This jaw locks an end-stop block to the barrel of a pneumatic cylinder by pressing into a groove in the barrel's top. Taking the bore's axis as datum, the barrel's top is 20 mm up and its front 22 mm forward; the groove is 4 mm deep, with a 45 degree front flank from 20 to 16 mm forward and a rear wall at 13.6 mm, while the block's top face lies 15.5 mm up, from 31 to 43 mm forward, with an M4 thread 36.5 mm forward that can pull with 3 kN. At least 500 N must reach the groove, the jaw is loosened whenever the stop is serviced, and the yearly need is 200.

One screw has to load a groove 18 mm behind it, so the jaw works as a lever. A heel 2 mm wide stands on the block's front edge, and the rest of the underside clears the block by 1 mm. The screw is 5.5 mm from the heel's middle and the flank's middle is 23.75 mm from it, so the tooth gets 3,000 × 5.5 / 23.75 = 690 N.

The tooth has the groove's 45 degree flank and stops 0.5 mm above its floor. Between heel and tooth the jaw steps up over the barrel's corner.

That step, 18 mm wide and 4 mm high, is stressed most. The flank pushes up and back alike, so 690 × (4.2 + 4.75) N·mm bends it to about 130 MPa. Milled 6061-T6 carries that. The head is sunk 4.2 mm, with 4.3 mm of metal under it, and inner corners are rounded to 2.5 mm.

The model, in build123d:

```python
"""Stop clamp. It rocks on its heel, so that the screw loads its tooth."""

from math import dist
from typing import NamedTuple
from build123d import *

SIDES = {"+X": (1, 0, 0), "-X": (-1, 0, 0), "+Y": (0, 1, 0), "-Y": (0, -1, 0), "+Z": (0, 0, 1), "-Z": (0, 0, -1)}
G18 = 9.728  # G1/8 pipe thread, ISO 228
PITCH = {2.5: 0.45, 3: 0.5, 4: 0.7, 5: 0.8, 6: 1, 8: 1.25, G18: 0.907, 12: 1}
CORE = {2.5: 2.05, 3: 2.5, 4: 3.3, 5: 4.2, 6: 5, 8: 6.8, G18: 8.8, 12: 11}
CLEAR = {2.5: 2.9, 3: 3.4, 4: 4.5, 5: 5.5, 8: 9}
POINT = 0.3  # height of a drill's point, in diameters


class Holes(NamedTuple):
    """Like holes that enter from one side. Kinds: drilled, flat (a counterbore), tapped, reamed, bored, mouth (a lead-in alone)."""

    name: str
    kind: str
    side: str | tuple
    at: list
    d: float
    depth: float
    through: bool = False
    lead: float = 0

    @property
    def pilot(self):
        """Diameter and depth of the drilling that comes first."""
        if self.kind == "tapped":
            return CORE[self.d], self.depth + 2 * PITCH[self.d]
        if self.kind == "reamed":
            return round(self.d - (0.2 if self.d < 13 else 0.5), 1), self.depth + 1
        return self.d, self.depth


BARREL_H = 40
BARREL_FRONT = -22
CLAMP_GROOVE_Y, CLAMP_GROOVE_DEPTH = (-20, -13.6), 4  # the stops' jaws bear on its front flank of 45 degrees
STOP_L = 18
STOP_FRONT = -43
STOP_REAR = CLAMP_GROOVE_Y[1] - 0.4
STOP_TOP = 15.5
STOP_CORNER = 2.5
TOOTH_ROOT, TOOTH_TIP = BARREL_H / 2 + 1, BARREL_H / 2 - CLAMP_GROOVE_DEPTH + 0.5
TOOTH = [(STOP_REAR, TOOTH_TIP), *[(CLAMP_GROOVE_Y[0] + BARREL_H / 2 - z, z) for z in (TOOTH_TIP, TOOTH_ROOT)]]
CLAMP_TOP, CLAMP_SEAT, CLAMP_HEEL, CLAMP_SCREW_Y = 25, 20.8, 2, -36.5
CLAMP_HOLES = [
    Holes("screw head", "flat", "+Z", [(0, CLAMP_SCREW_Y, CLAMP_TOP)], 7.6, CLAMP_TOP - CLAMP_SEAT),
    Holes("clamp screw", "drilled", "+Z", [(0, CLAMP_SCREW_Y, CLAMP_TOP)], CLEAR[4], CLAMP_TOP - TOOTH_TIP, True),
]


def facing(point, side):
    """The place at a point whose z looks to that side."""
    return Location(Plane(Vector(point), z_dir=SIDES.get(side, side)))


def rod(d, z, mode=Mode.ADD):
    with Locations((0, 0, sum(z) / 2)):
        return Cylinder(d / 2, abs(z[1] - z[0]), mode=mode)


def spun(profile, bore=0, mode=Mode.ADD):
    """Revolves an outer profile of (radius, z) about z."""
    with BuildSketch(Plane.XZ) as section:
        Polygon((bore / 2, profile[0][1]), *profile, (bore / 2, profile[-1][1]), align=None)
    revolve(section.sketch, Axis.Z, mode=mode)


def drill(*table):
    for holes in table:
        with BuildPart(mode=Mode.PRIVATE) as room:
            r, (core, deep) = holes.d / 2, holes.pilot
            rod(holes.d, (-holes.depth, 0))
            if holes.lead:
                spun([(r, -holes.lead), (r + holes.lead, 0)])
            if holes.kind not in ("flat", "bored", "mouth") and not holes.through:
                rod(core, (-deep, 0))
                with Locations((0, 0, -deep - POINT * core / 2)):
                    Cone(0, core / 2, POINT * core)
        add([facing(point, holes.side) * room.part for point in holes.at], mode=Mode.SUBTRACT)


def stop_jaw(outline, corners):
    with BuildSketch(Plane.YZ) as section:
        Polygon(*outline, align=None)
        fillet([v for v in section.vertices() if any(dist((v.X, v.Y), corner) < 1e-6 for corner in corners)], STOP_CORNER)
    extrude(section.sketch, STOP_L / 2, both=True)


heel, lip, gap = STOP_FRONT + CLAMP_HEEL, BARREL_FRONT - 1.5, TOOTH_TIP - STOP_TOP
hollows = [(heel + gap, TOOTH_TIP), (lip, TOOTH_ROOT), TOOTH[2]]
with BuildPart() as part:
    stop_jaw([(STOP_FRONT, CLAMP_TOP), (STOP_FRONT, STOP_TOP), (heel, STOP_TOP), hollows[0], (lip - TOOTH_ROOT + TOOTH_TIP, TOOTH_TIP), hollows[1], *TOOTH[::-1], (STOP_REAR, CLAMP_TOP)], hollows)
    drill(*CLAMP_HOLES)

result = part.part
```
